A detachable wing of a 20 kg uncrewed aeroplane meets the pod's left flank across a gap of roughly 30 to 50 mm. This part fills the gap smoothly and locates the wing. The datum is the wing's hinge line at its root, 130 mm left of the centre plane, with the wing rising 2° outwards. The root section reaches 270 mm forward and 66 mm aft of it, and is 43 mm thick, 17 mm at the hinge line. Through the joint pass a 25 mm square joiner (120 forward, 3 up), two 8 mm pins standing 15 mm out of the wing (215 forward, 3 up; 26 forward, 1.5 up) and a connector of 26 × 11 mm, its long side along the chord (58 forward, 2 up); the pod's half of it is glued into this part. At this height the flank lies about 94 to 99 mm from the centre plane ahead of the joiner, 90 at the hinge line and 83 at the trailing edge. The pins carry 8 N·m of wing twist. Twelve a year, outdoors.

The shape blends an aerofoil into a curved pod and is hollow behind its end face, so I print it in PA12 powder and paint it.

Towards the pod the section grows in length and thickness, which gives a hollow fillet, and it is cut to the flank with a 0.15 mm glue gap. The walls are about 1.5 mm above and below. The end face is nearly 5 mm thick, because the pins bear in it: 8 N·m over 189 mm is 42 N a pin, only about 1 MPa on an 8 mm hole.

The front pin has a round 8.1 mm hole. The rear one has a slot 1 mm longer along the chord, so that two pins and two holes never fight over their spacing. Powder printing strays by 0.2 to 0.3 mm and paint narrows the holes further: drawn at 8.1 mm, they could come out at 7.8 mm, too small for the pins, or at 8.4 mm, too loose. So both are drawn 7.7 mm wide, and after painting opened to 8.1 mm, the round one with a drill and the slot with a file, which also lengthens it from 8.7 to 9.1 mm. The connector's opening is drawn only 0.2 mm larger than the connector, so it too can come out too small; after painting it is filed until the connector slides in. The joiner passes with 0.3 mm on every side; it carries the lift, and the fairing must not. A bare joiner has 0.2 mm of play on each side in the wing's tube, the pins only 0.05 mm in their holes, so the pins would touch first. At the limit lift of 265 N, 690 mm out, with the joiner 250 mm deep in the wing, they could take up to 265 × 440 / 250 = 466 N, or 233 N each besides the 42 N from twist. So the joiner is packed above and below at the wing root with about 0.2 mm of tape each, until the wing just slides on. That takes up its play, and it bears before the pins do. It still bends a little under load, so the pins may feel some of the lift; even 233 + 42 = 275 N would be only about 7 MPa on the hole. The pod side is open, so powder comes out and the connector can be wired. The piece is laid at 45° to fit the powder bed's diagonal.

CAD program (CadQuery, mm):

```python
"""Left root fairing.

Drawn in the aircraft's axes: x to the left from the centre plane, y aft from the pod's nose, z up from the ground.
The result is then moved, with its origin on the hinge line at the wing root, and turned 45 degrees about x, nose down, as it lies in the powder bed.
"""

import math
import cadquery as cq

BOND = 0.15  # epoxy line
PLAY = 0.2  # of the connector in its opening
POD_ROWS = (  # y, half width, keel, crown, widest line, fullness above and below it, depth of the waist
    (0, 4, 309, 317, 313, 2, 2, 0),
    (10, 21, 295, 338, 315, 2, 2, 0),
    (50, 48, 271, 374, 320, 2.1, 2.1, 0),
    (150, 83, 240, 423, 330, 2.2, 2.3, 0),
    (300, 110, 210, 468, 341, 2.3, 2.5, 0),
    (450, 121, 195, 493, 350, 2.4, 2.6, 0),
    (600, 122, 188, 507, 357, 2.8, 2.6, 0),
    (750, 117, 186, 522, 364, 3.2, 2.6, 0),
    (850, 109, 186, 551, 375, 2.9, 2.6, 0.04),
    (950, 97, 188, 590, 394, 2.6, 2.6, 0.22),
    (1030, 87, 195, 604, 415, 2.6, 2.6, 0.48),
    (1100, 80, 204, 603, 433, 2.7, 2.7, 0.76),
)
POD_END = POD_ROWS[-1][0]
WAIST_Z, WAIST_SPREAD = 340, 90
POD_DRAFT = math.tan(math.radians(1.3))  # at keel and crown
PRINT_WALL = 1.5
FAIRING_ROWS = (  # inward from the wing root: nose length, thickness, thickness at the hinge line, tail length, sink
    (0.3, 270, 43, 17, 66, 0), (20, 306, 48, 21, 71, 2), (40, 356, 57, 29, 82, 5), (60, 392, 66, 37, 95, 8), (90, 402, 74, 44, 104, 18))
FAIRING_FACE, FAIRING_NEST = 5, 45  # it is printed across the diagonal of the powder bed
WING_LENGTH = 270  # nose to hinge line, at the root
WING_CAMBER, WING_DROOP = 0.015, 3.5
WING_TUBE_AT = (-120, 3)
WING_ROOT, DIHEDRAL = (130, 950, 484), 2
EDGE = 1.2
JOINER = 25
WING_PINS = ((-215, 3), (-26, 1.5))
WING_PIN = (8, 30)
PIN_UNDERSIZE = 0.3  # the holes are printed so much narrower than the pins, and opened to 8.1 after painting
PIN_SLOT = 1
WING_PLUG_AT = (-58, 2)
WING_PLUG = (26, 11)
SIDES = (1, -1)  # upper, lower
WING_FRAME = cq.Location(WING_ROOT, (0, 1, 0), -DIHEDRAL)


def fair(rows):
    """A batten through the rows: the natural cubic spline of each column over the first."""
    at = [r[0] for r in rows]
    step = [b - a for a, b in zip(at, at[1:])]
    bend = [[0.0] * len(rows[0]) for _ in rows]
    for _ in range(40):
        for k in range(1, len(rows) - 1):
            g, h = step[k - 1], step[k]
            bend[k] = [(6 * ((c - b) / h - (b - a) / g) - g * p - h * q) / (2 * (g + h))
                       for a, b, c, p, q in zip(*rows[k - 1:k + 2], bend[k - 1], bend[k + 1])]

    def row(s):
        k = min(max(sum(a <= s for a in at) - 1, 0), len(rows) - 2)
        t = (s - at[k]) / step[k]
        return [(1 - t) * a + t * b + (((1 - t) ** 3 - 1 + t) * p + (t ** 3 - t) * q) * step[k] ** 2 / 6
                for a, b, p, q in zip(rows[k], rows[k + 1], bend[k], bend[k + 1])][1:]
    return row


POD_LINES = fair([(math.sqrt(r[0] + 0.5), *r[1:]) for r in POD_ROWS])
FAIRING_LINES = fair(FAIRING_ROWS)


def pod_skin(y, turn):
    """A point of the left skin; turn runs from -90 at the keel to 90 at the crown."""
    half, keel, crown, widest, full_up, full_down, waist = POD_LINES(math.sqrt(y + 0.5))
    c, s = math.cos(math.radians(turn)), math.sin(math.radians(turn))
    n, rise = (full_up, crown - widest) if s > 0 else (full_down, widest - keel)
    reach = (abs(s) ** n + abs(c) ** n) ** (-1 / n)
    z = widest + (rise - POD_DRAFT * abs(half * reach * c)) * reach * s
    return cq.Vector(half * reach * c * (1 - waist * math.exp(-((z - WAIST_Z) / WAIST_SPREAD) ** 2)), y, z)


def pod_normal(y, turn):
    return (pod_skin(y + 0.05, turn) - pod_skin(y - 0.05, turn)).cross(pod_skin(y, turn + 0.1) - pod_skin(y, turn - 0.1)).normalized()


def pod_point(y, turn, depth):
    return pod_skin(y, turn) - pod_normal(y, turn) * depth


TURNS = [7.5 * k - 90 for k in range(25)]


def ring(points):
    """A closed, symmetric section through the points of its left half, keel first."""
    rise = (points[-1] - points[0]).normalized() * POD_DRAFT
    out = cq.Vector(1, 0, 0)
    ends = [(rise + out) * (points[1] - points[0]).Length, (rise - out) * (points[-1] - points[-2]).Length]
    half = cq.Edge.makeSpline(points, tangents=ends, parameters=list(range(len(points))), scale=False)
    return cq.Wire.assembleEdges([half, half.mirror("YZ")])


def pod(depth=0.0):
    """The pod's body at a depth under its skin. It runs past both ends of the shells."""
    first, last, count = 1 - depth / 5, POD_END + 4 + depth, 28
    rings = []
    for k in range(count + 1):
        y = first + (last - first) * (k / count) ** 1.6
        points = [pod_point(y, turn, depth) for turn in TURNS]
        if k in (0, count):
            middle = points[len(points) // 2].y
            points = [cq.Vector(p.x, middle, p.z) for p in points]
        rings.append(ring(points))
    return cq.Solid.makeLoft(rings)


def foil_point(s, side, length, thick, back, camber):
    """At the share s of the way from the nose to the hinge line: a NACA four-digit section, faired to the thickness back."""
    naca = lambda c: 5 * (0.2969 * math.sqrt(c) - 0.126 * c - 0.3516 * c ** 2 + 0.2843 * c ** 3 - 0.1015 * c ** 4)
    half = thick * naca(0.76 * s) + (back / 2 - thick * naca(0.76)) * s ** 3
    return cq.Vector(0, -length * (1 - s), side * half + 4 * camber * length * s * (1 - s))


def foil(x, shape, tail, droop, sink):
    """The section at x. It runs on behind the hinge line by tail to a trailing edge."""
    count = 14
    upper, lower = ([foil_point((k / count) ** 2, side, *shape) for k in range(1, count + 1)] for side in SIDES)
    nose = [*upper[::-1], cq.Vector(0, -shape[0], 0), *lower]
    back = [nose[-1], *[cq.Vector(0, tail, z - droop) for z in (-EDGE / 2, EDGE / 2)], nose[0]]
    nose, back = ([p + cq.Vector(x, 0, -sink) for p in points] for points in (nose, back))
    return cq.Wire.assembleEdges([
        cq.Edge.makeSpline(nose, parameters=list(range(len(nose)))),
        *[cq.Edge.makeLine(a, b) for a, b in zip(back, back[1:])],
    ])


def root_holes(x, slot):
    """For the two pins, the connector and the joiner, between the limits x. The rear pin's hole is a slot along the chord."""
    d = WING_PIN[0] - PIN_UNDERSIZE
    front, rear = WING_PINS
    return (
        cq.Workplane("YZ", origin=(x[0], 0, 0))
        .pushPoints([front]).circle(d / 2)
        .pushPoints([rear]).slot2D(d + slot, d)
        .pushPoints([WING_PLUG_AT]).rect(WING_PLUG[0] + PLAY, WING_PLUG[1] + PLAY)
        .pushPoints([WING_TUBE_AT]).rect(JOINER + 0.6, JOINER + 0.6)
        .extrude(x[1] - x[0])
    )


def fairing_section(inward, wall=0.0):
    length, thick, back, tail, sink = FAIRING_LINES(inward)
    shape = (length - 5 * wall, thick - 2 * wall, back - 2 * wall, WING_CAMBER * WING_LENGTH / length)
    return foil(-inward, shape, tail - 9 * wall, WING_DROOP - wall / 3, sink).moved(WING_FRAME)


FAIRING_PLACE = cq.Location(WING_ROOT, (1, 0, 0), -FAIRING_NEST)


def make_left_root_fairing():
    outside = cq.Solid.makeLoft([fairing_section(row[0]) for row in FAIRING_ROWS])
    inside = cq.Solid.makeLoft([fairing_section(inward, PRINT_WALL) for inward in (FAIRING_FACE, 22, 42, 62, 92)])
    holes = root_holes((-FAIRING_FACE - 1, 1), PIN_SLOT).val().moved(WING_FRAME)
    fairing = (
        cq.Workplane(obj=outside)
        .cut(cq.Workplane(obj=inside))
        .cut(cq.Workplane(obj=pod(-BOND)))
        .cut(cq.Workplane(obj=holes))
    )
    return cq.Workplane(obj=fairing.val().moved(FAIRING_PLACE.inverse))


result = make_left_root_fairing()
```
